The floor pan of a wafer sorter's cabinet carries a computer and a backup supply, and needs support between the side rails. Two members run from front to back under it, 220 either side of the middle. Heights count from the floor.
- The front and back rails are welded steel tube, from 100 to 140 high, with 853 between their inner faces.
- The pan is 2 mm sheet and lies at 140, level on side rails and bearers. It has 5.5 mm holes over each bearer's middle and 380 to either side. It is slid in from the side once the frame is finished, and must come off again.
- At the back rail, an upright panel leaves a notch 37 wide round the bearer, up to a height of 144 and open below.
- Worst load: the 11 kg backup supply at mid-span.
- Cleanroom, 18 to 26 °C. 40 a year.

This is a beam between two welded rails, so I use sawn tube of S235, 40 x 25 x 3, welded in at both ends. Set upright, its 40 mm height matches the side rails, and the pan lies flat on all four. The 25 mm width leaves 6 mm each side in the panel's notch.

The backup supply weighs 108 N. At mid-span that is 108 x 853 / 4 = 23 N m, under 10 MPa even at the middle hole, and the tube sags about 0.1 mm.

The pan's screws are the harder question. A 3 mm wall gives an M5 fewer than four threads, and once the ends are welded shut no nut can be held inside. So the top wall has three 7 mm holes, at the middle and at 380 either side, for M5 rivet nuts set from above after powder coating. There is also a 4 mm hole in the underside.

The part in CadQuery (millimetres):

```python
"""Bearer. The origin is the middle of the tube, 120 above the floor; x runs from front to back, and z up."""

import cadquery as cq

RIVET_NUT = {4: (6, 8.5), 5: (7, 11), 6: (9, 13)}

TUBE_W, TUBE_H, TUBE_R = 25, 40, 4
TUBE_WALL = 3
FRAME_FRONT = -464
FRAME_BACK = 439
BEARER = FRAME_BACK - FRAME_FRONT - 2 * TUBE_W
TUBE_VENT = 4
PAN_SCREWS = (-380, 0, 380)

length = BEARER
top = PAN_SCREWS
top_m = 5

piece = cq.Workplane("XY").box(length, TUBE_W, TUBE_H).edges("|X").fillet(TUBE_R)
bore = (
    cq.Workplane("XY")
    .box(length, TUBE_W - 2 * TUBE_WALL, TUBE_H - 2 * TUBE_WALL)
    .edges("|X")
    .fillet(TUBE_R - TUBE_WALL)
)
holes = (
    cq.Workplane("XY")
    .pushPoints([(x, 0) for x in top])
    .circle(RIVET_NUT[top_m][0] / 2)
    .extrude(TUBE_H)
)
vent = cq.Workplane("XY").center(round(length / 4), 0).circle(TUBE_VENT / 2).extrude(-TUBE_H)  # vent for welding

result = piece.cut(bore).cut(holes).cut(vent)
```
